- Datum: the pin's axis at height 0, on the screw's axis; the pin lies along y; heights run toward the gearbox.
- Job: ties a linear actuator to the machine's rear pin and closes its thrust bearing's seat.
- Machine: 1/2 inch pin; lug 8 mm thick, 11 mm radius about the pin.
- Gearbox face at 31.5, free to 29.4 mm radius: M5 screws at (±12, ±20.5). A tongue 12 mm wide stands 4 mm proud of it, from x = 24 outward, to fix the angle.
- Thrust bearing: 35 mm outside, its end at 33.0, inside a 35 mm bore. This part must back up its outer ring, flat from 30.5 to 34.2 mm.
- Lock nut, 25 mm across, reaches down to 27.0, and the screw's tail to 25.0; both turn.
- Load: 5.5 kN push and pull, 8 kN peak.
- Jets of water, -25 to +65 °C; the joint must seal.
- 20,000 a year.

Push comes straight from the bearing's outer ring, so a 1.5 mm spigot enters the bore and carries it: 8 kN on about 188 mm² of the ring's flat face is 43 MPa. Pull comes through the four M5 screws.

An A380 die casting gives the flange, ears and hollows in one shot. Only the slot and pin hole are machined, since they must fit the machine. The slot is 8.2 mm wide and reaches 15 mm past the pin. The ears taper by 2.5° a side for the die, which leaves 7.7 mm each at the pin. The section beside the 12.8 mm hole is about 221 mm², or 36 MPa at 8 kN.

A bore that starts at 29 mm clears the lock nut, and a pocket below it keeps the root from becoming a thick lump. An O-ring groove 1.15 mm deep runs round the spigot and squeezes a 1.5 mm cord by 23%. A notch with 0.2 mm of play takes the tongue.

CAD program (build123d, mm):

```python
"""Rear clevis; z = 0 is the tip of its ears, 12.5 below the pin's axis."""

import functools
import math
from build123d import *

def polar(r, angle, about=(0, 0)):
    return (about[0] + r * math.cos(math.radians(angle)), about[1] + r * math.sin(math.radians(angle)))


def slope(angle):
    return math.tan(math.radians(angle))


def both_sides(*points):
    return [(x, side * y) for x, y in points for side in (-1, 1)]


PIN_HOLE, SLOT_W, SLOT_DEPTH = 12.8, 8.2, 15
REAR_PIN_Z = 12.5
ROOT_Z = 34
PAD_Z = 40
BASE_Z = 44
CORE_DRAFT = 1.5
PIN_DRAFT = 2.5
WALL = 3
ROOT_R = 0.5
TONGUE_X = 24
TONGUE_W = 12
REAR_W, REAR_ROOT_D, EAR_DRAFT, FLANGE_D, FLANGE_LAND, FLANGE_TAPER = 25.4, 46, 2.5, 58, 2, 19.5


def bearing_of(a, b):
    return math.degrees(math.atan2(b[1] - a[1], b[0] - a[0]))


BEARING_OD = 35
BEARING_Z = 45.5
LIP_HOLE = 29
CLEAR = {3: 3.4, 4: 4.5, 5: 5.5}
CLEVIS_SCREWS = both_sides((-12, 20.5), (12, 20.5))
CLEVIS_SEAT_Z = 39.5
CLEVIS_NOTCH_R = 4.8
POCKET_D, POCKET_W, POCKET_Z = 26.4, 20.5, 30
CORD_DEPTH = 1.15
CORD_GROOVE = 2.1
UP = (Align.CENTER, Align.CENTER, Align.MIN)
CUT = Mode.SUBTRACT


def post(places, d, z0, z1, angle=0, mode=Mode.ADD):
    """Round bosses or holes of diameter d at z0, which narrow by the draft angle toward z1."""
    end = d - 2 * abs(z1 - z0) * slope(angle)
    low, high = (d, end) if z1 > z0 else (end, d)
    with Locations(*[(x, y, min(z0, z1)) for x, y in places]):
        if angle:
            Cone(low / 2, high / 2, abs(z1 - z0), align=UP, mode=mode)
        else:
            Cylinder(d / 2, abs(z1 - z0), align=UP, mode=mode)


def prism(outline, z0, z1, angle=0, mode=Mode.ADD):
    """Extrudes an outline from z0 to z1; its walls lean in by the draft angle on the way."""
    way = (0, 0, 1 if z1 > z0 else -1)
    blocks = []
    for face in outline.faces():
        with BuildPart(mode=Mode.PRIVATE) as block:
            extrude(face.moved(Location((0, 0, z0))), abs(z1 - z0), dir=way)
            if angle:
                draft([f for f in block.faces() if abs(f.normal_at().Z) < 0.5], Plane((0, 0, z0), z_dir=way), angle)
        blocks.append(block.part)
    add(blocks, mode=mode)


def edges_at(part, z):
    return part.edges().filter_by(lambda e: abs(e.bounding_box().min.Z - z) < 0.01 and abs(e.bounding_box().max.Z - z) < 0.01)


def round_roots(part, *levels, r=ROOT_R):
    """Rounds the inside corners that lie at these levels."""
    def hollow(edge):
        across = (edge % 0.5).cross(Vector(0, 0, 0.1))
        return sum(part.is_inside(edge @ 0.5 + across * side + Vector(0, 0, up)) for side in (-1, 1) for up in (-0.05, 0.05)) == 3

    fillet([e for z in levels for e in edges_at(part, z) if hollow(e)], r)


ORIGIN = [(0, 0)]


def lugs(places, r, reach=12):
    """Round-ended lugs or notches, each open toward its wall."""
    with BuildSketch() as plan:
        for at, way in places:
            with Locations(polar(reach / 2, way, at)):
                SlotCenterToCenter(reach, 2 * r, rotation=way)
    return plan.sketch


def tongue_outline(grow=0):
    """The gearbox's tongue, which clocks the rear clevis."""
    with BuildSketch() as plan:
        with Locations((TONGUE_X - grow, 0)):
            RectangleRounded(10, TONGUE_W + 2 * grow, 1, align=(Align.MIN, Align.CENTER))
    return plan.sketch


def room(outline, mouth_z, floor_z, angle=CORE_DRAFT, radius=0.6):
    """Cores out a drafted room with a rounded floor edge."""
    with BuildPart(mode=Mode.PRIVATE) as core:
        prism(outline, mouth_z, floor_z, angle)
        fillet(edges_at(core.part, floor_z), radius)
    add(core.part, mode=CUT)


@functools.cache
def clevis_casting():
    """The rear clevis without its slot and pin hole."""
    with BuildPart() as clevis:
        reach = math.hypot(REAR_ROOT_D / 2, ROOT_Z - REAR_PIN_Z)
        touch = math.degrees(math.atan2(ROOT_Z - REAR_PIN_Z, REAR_ROOT_D / 2) - math.acos(REAR_PIN_Z / reach))
        right, left = polar(REAR_PIN_Z, touch, (0, REAR_PIN_Z)), polar(REAR_PIN_Z, 180 - touch, (0, REAR_PIN_Z))
        with BuildSketch(Plane.XZ):
            with BuildLine():
                Polyline(left, (-REAR_ROOT_D / 2, ROOT_Z), (REAR_ROOT_D / 2, ROOT_Z), right)
                ThreePointArc(right, (0, 0), left)
            make_face()
        extrude(amount=REAR_W / 2, both=True)
        draft(clevis.faces().filter_by(Axis.Y), Plane((0, 0, ROOT_Z), z_dir=(0, 0, -1)), EAR_DRAFT)
        fillet([e for e in clevis.edges() if abs(e.center().Y) > 5 and e.center().Z < ROOT_Z - 1], 1)
        post(ORIGIN, REAR_ROOT_D - 0.6, ROOT_Z, -1, PIN_DRAFT, Mode.INTERSECT)
        post(ORIGIN, FLANGE_D, BASE_Z, BASE_Z - FLANGE_LAND)
        post(ORIGIN, FLANGE_D, BASE_Z - FLANGE_LAND, ROOT_Z, FLANGE_TAPER)
        round_roots(clevis.part, ROOT_Z, r=1)
        post(ORIGIN, BEARING_OD - 0.15, BASE_Z, BEARING_Z, PIN_DRAFT)  # the spigot closes the bearing's seat
        with BuildSketch(mode=Mode.PRIVATE) as groove:
            Circle(BEARING_OD / 2 + CORD_GROOVE + 0.2)
            Circle(BEARING_OD / 2 + 0.2, mode=CUT)
        room(groove.sketch, BASE_Z, BASE_Z - CORD_DEPTH, PIN_DRAFT, 0.3)
        post(ORIGIN, LIP_HOLE, BEARING_Z, ROOT_Z + WALL, 3, CUT)
        with BuildSketch(mode=Mode.PRIVATE) as pocket:  # a hollow below the bearing nut and the screw's end
            Circle(POCKET_D / 2)
            Rectangle(POCKET_D, POCKET_W, mode=Mode.INTERSECT)
        room(pocket.sketch, ROOT_Z + WALL, POCKET_Z, 3, 1)
        prism(tongue_outline(0.2), BASE_Z, PAD_Z - 0.3, PIN_DRAFT, CUT)
        with BuildSketch(mode=Mode.PRIVATE) as cores:
            with PolarLocations(0, 2):
                SlotArc(CenterArc((0, 0), 23.2, -33, 66, mode=Mode.PRIVATE), 4.2)
            with PolarLocations(23.3, 2, 90):
                Circle(2.2)
        room(cores.sketch, BASE_Z, ROOT_Z + 2, 4, 1)
        prism(lugs([(at, bearing_of((0, 0), at)) for at in CLEVIS_SCREWS], CLEVIS_NOTCH_R), CLEVIS_SEAT_Z, ROOT_Z, -PIN_DRAFT, CUT)
        post(CLEVIS_SCREWS, CLEAR[5], CLEVIS_SEAT_Z, BASE_Z, -PIN_DRAFT, CUT)
    return clevis.part


with BuildPart() as clevis:
    add(clevis_casting())
    Box(FLANGE_D, SLOT_W, REAR_PIN_Z + SLOT_DEPTH, align=UP, mode=CUT)
    with Locations((0, 0, REAR_PIN_Z)):
        Cylinder(PIN_HOLE / 2, 2 * REAR_W, rotation=(90, 0, 0), mode=CUT)

result = clevis.part
```
